Design the link between a hand lever's crank and an air valve's plug. The datum is the flat end of the plug's stem, where your part sits; an M5 screw sticks out of it by 8 mm.

On that end lies a loose washer, 8.4 × 16 × 1.6 mm. A spring, 11.8 mm inside and 15 mm outside, presses on it and needs a seat that holds it at 23.3 mm long. When the washer is pushed up the rod it must stop solidly after 5 mm.

The crank is stainless steel. Its round nose, 8 mm across and 5 mm thick, moves the rod both ways. Its centre is 34 mm from the datum and passes 7.7 to 9.2 mm to one side of the rod's axis. Forces stay under 100 N, thousands of times a week, without grease. Quantity: 60 a year.

The crank's nose rubs here at every command. Stainless steel on stainless steel would gall when dry, so the rod is phosphor bronze, turned from bar.

The nose runs in a groove 8.2 mm wide, which leaves 0.2 mm of lost motion. The groove's walls are 22 mm across, so even at 9.2 mm off the axis the nose bears on a full face. The neck between them is 6 mm, and the nose clears it by 0.7 mm at its lowest.

The washer slides on an 8 mm end. After 5 mm it meets the shoulder of an 11 mm section, which also guides the spring from within. The groove's inner wall is 5 mm thick and is the spring's seat; the outer one, loaded less, is 3 mm.

An M5 thread 11 mm deep takes the plug's screw, with 3 mm to spare. The whole rod is 41 mm long.

The model, in CadQuery:

```python
"""Valve rod. Carries the spring and the loose washer; its shoulder ends the stroke on that washer.

The datum, the end of the plug's stem, is at z = -18; the rod runs from there toward +z.
"""

import math
import cadquery as cq

LEVER_OUT = 13
VALVE_LOWER = 6
VALVE_RELEASE = 5
SEAT_FLANGE_T = 5
SEAT_CUP = 24
PLUG_M = 5
ROD_D, ROD_STOP_D, ROD_NECK_D, ROD_COLLAR_D, ROD_COLLAR_T, ROD_END_T, ROD_PLAY = 8, 11, 6, 22, 5, 3, 0.2
CRANK_END_D = 8
CRANK_NOSE = (8, -40)
STEM_AT = VALVE_LOWER - SEAT_CUP
GROOVE_AT, GROOVE_W = LEVER_OUT + CRANK_NOSE[0] - SEAT_FLANGE_T, CRANK_END_D + ROD_PLAY
PITCH = {4: 0.7, 5: 0.8, 6: 1, 8: 1.25, 10: 1.5, 12: 1.75, 16: 2, 20: 2.5}
WASHER = {8: (8.4, 16, 1.6), 12: (13, 24, 2.5), 16: (17, 30, 3), 20: (21, 37, 3)}  # ISO 7089


def tapped(at, m, depth, thread):
    """A thread of that length in a blind hole."""
    d = round(m - PITCH[m], 2)
    point = depth + d / 2 / math.tan(math.radians(59))
    side = [(0, 0), (m / 2, 0), (m / 2, thread), (d / 2, thread), (d / 2, depth), (0, point)]
    return cq.Workplane("XZ", origin=at).polyline(side).close().revolve(360, (0, 0, 0), (0, 1, 0))


def half_section(outside):
    """The section of a round piece from its contour, a list of (diameter, z) in one direction."""
    points = [(d / 2, z) for d, z in outside + [(0, outside[-1][1]), (0, outside[0][1])]]
    return cq.Workplane("XZ").polyline(points).close()


VALVE_SPRING_AT, COLLAR_AT, ROD_END_AT = STEM_AT + WASHER[ROD_D][2], GROOVE_AT - GROOVE_W / 2 - ROD_COLLAR_T, GROOVE_AT + GROOVE_W / 2 + ROD_END_T
ROD_HEAD = [(ROD_COLLAR_D - 1, ROD_END_AT), (ROD_COLLAR_D, ROD_END_AT - 0.5), (ROD_COLLAR_D, GROOVE_AT + GROOVE_W / 2), (ROD_NECK_D, GROOVE_AT + GROOVE_W / 2),
            (ROD_NECK_D, GROOVE_AT - GROOVE_W / 2), (ROD_COLLAR_D, GROOVE_AT - GROOVE_W / 2)]
ROD_STEM = [(ROD_COLLAR_D, COLLAR_AT), (ROD_STOP_D, COLLAR_AT), (ROD_STOP_D, VALVE_SPRING_AT + VALVE_RELEASE), (ROD_D, VALVE_SPRING_AT + VALVE_RELEASE), (ROD_D, STEM_AT + 0.3), (ROD_D - 0.6, STEM_AT)]
ROD_HOLE = tapped((0, 0, STEM_AT), PLUG_M, 14, thread=11)

rod = half_section(ROD_HEAD + ROD_STEM).revolve(360, (0, 0, 0), (0, 1, 0)).cut(ROD_HOLE)

result = rod
```
